Where the piston rod of a small air cylinder leaves the pressure space, it needs a guide and a seal. Measure from the end of the cylinder, forward.

- Seat in the aluminium body: 10.5 mm in diameter for 3.5 mm, then a 6.5 mm hole that opens into the jaw space at 6.8 mm.
- Rod: 3.98 mm, hardened and ground.
- Seals to be held: a four-lobed ring, 3.68 × 1.78 mm, on the rod, and an O-ring, 8.5 × 1 mm, against the 10.5 mm seat.
- It goes in from the cylinder side and must come out that way when the seal is worn.
- The piston stops against its inner face through a 7 mm rubber washer.
- 8 bar; 180 N sideways from the rod at worst.
- 800 a year.

Guide and seal share one cartridge, so a worn seal comes out with it. Phosphor bronze runs well on a hardened rod.

The head holds both rings, and the bore in front of them guides the rod over 3.85 mm, right up to the jaw space where the side load arises. At 180 N that is 180/(3.98 × 3.85) = 12 MPa.

The shank is 6.52 mm, a light press in its hole, so a drift from the front can push it out. Air and piston both push the head onto its shoulder, so nothing else need hold it. The bore is 4.03 mm, since pressing closes it slightly.

The rod seal's gland is 7.05 mm across and 2 mm wide, for about 11% squeeze; the seal is folded in through a 4.6 mm lip. Between the gland and the O-ring's groove 0.9 mm of wall remains. Shank, head and bore are turned in one chucking, so they run true.

The part in CadQuery (millimetres):

```python
"""Rod bush. Cartridge that holds the rod seal in its head and guides the rod in its shank; a drift from the jaw space pushes it out"""

import cadquery as cq

FORK_X = 30.8
CLOSE_TRAVEL, OPEN_TRAVEL = 0.6, 10.2
LEAD, BREAK = 0.3, 0.15  # lead-in chamfer and edge break
ORING_ROOM = 1.3
ORING_GAP = 0.825
SEAL_ROOM = 2
BUSH_SEAT_D, BUSH_HOLE_D = 10.5, 6.5
RING_X = 0.9
RING_T = 1
PLUG_L = 2.7
REAR_BUMPER_T = 1.5
RECESS_DEPTH = 0.9
BACK_LAND = 0.6
FRONT_LAND = 0.7
GUIDE_ROOM = 1.6
NOSE_L = 1.5  # the piston's nose, on which the rubber washer lies
BUMPER_T = 1
ROD_D = 3.98
BUSH_HEAD_L = 3.5
BUSH_PLAY = 0.1
BUSH_LAND = 1.2
BUSH_BORE, BUSH_PRESS = 4.03, 0.02  # pressing closes the bore by 0.01
GLAND_D = 7.05
LIP_D = 4.6
LIP_L = 0.8
PLUG_X = RING_X + RING_T
REAR_BUMPER_X = PLUG_X + PLUG_L - RECESS_DEPTH
PISTON_X = REAR_BUMPER_X + REAR_BUMPER_T + CLOSE_TRAVEL
SEAL_LAND = 2 * BACK_LAND + GUIDE_ROOM
CROWN_L = SEAL_LAND + SEAL_ROOM + FRONT_LAND
PISTON_L = CROWN_L + NOSE_L
BORE_END = PISTON_X + PISTON_L + BUMPER_T + OPEN_TRAVEL
BUSH_L = FORK_X - BORE_END


def groove(outer, inner, start, width):
    """A groove round the z axis, between two diameters."""
    return cq.Workplane("XY").workplane(offset=start).circle(outer / 2).circle(inner / 2).extrude(width)


BUSH_HEAD_D, BUSH_D, BUSH_GROOVE_D = BUSH_SEAT_D - BUSH_PLAY, BUSH_HOLE_D + BUSH_PRESS, BUSH_SEAT_D - 2 * ORING_GAP

bush = (
    cq.Workplane("XY")
    .circle(BUSH_HEAD_D / 2)
    .extrude(BUSH_HEAD_L)
    .faces(">Z").edges().chamfer(LEAD)
    .faces("<Z").edges().chamfer(BREAK)
    .faces(">Z").workplane()
    .circle(BUSH_D / 2)
    .extrude(BUSH_L - BUSH_HEAD_L)
    .faces(">Z").edges().chamfer(LEAD)
    .cut(groove(BUSH_SEAT_D, BUSH_GROOVE_D, BUSH_LAND, ORING_ROOM))
    .faces(">Z").workplane()
    .cskHole(BUSH_BORE, BUSH_BORE + 2 * BREAK, 90)
    .faces("<Z").workplane()
    .cskHole(LIP_D, LIP_D + 2 * BREAK, 90, depth=LIP_L)
    .cut(groove(GLAND_D, ROD_D, LIP_L, SEAL_ROOM))
)

result = bush
```
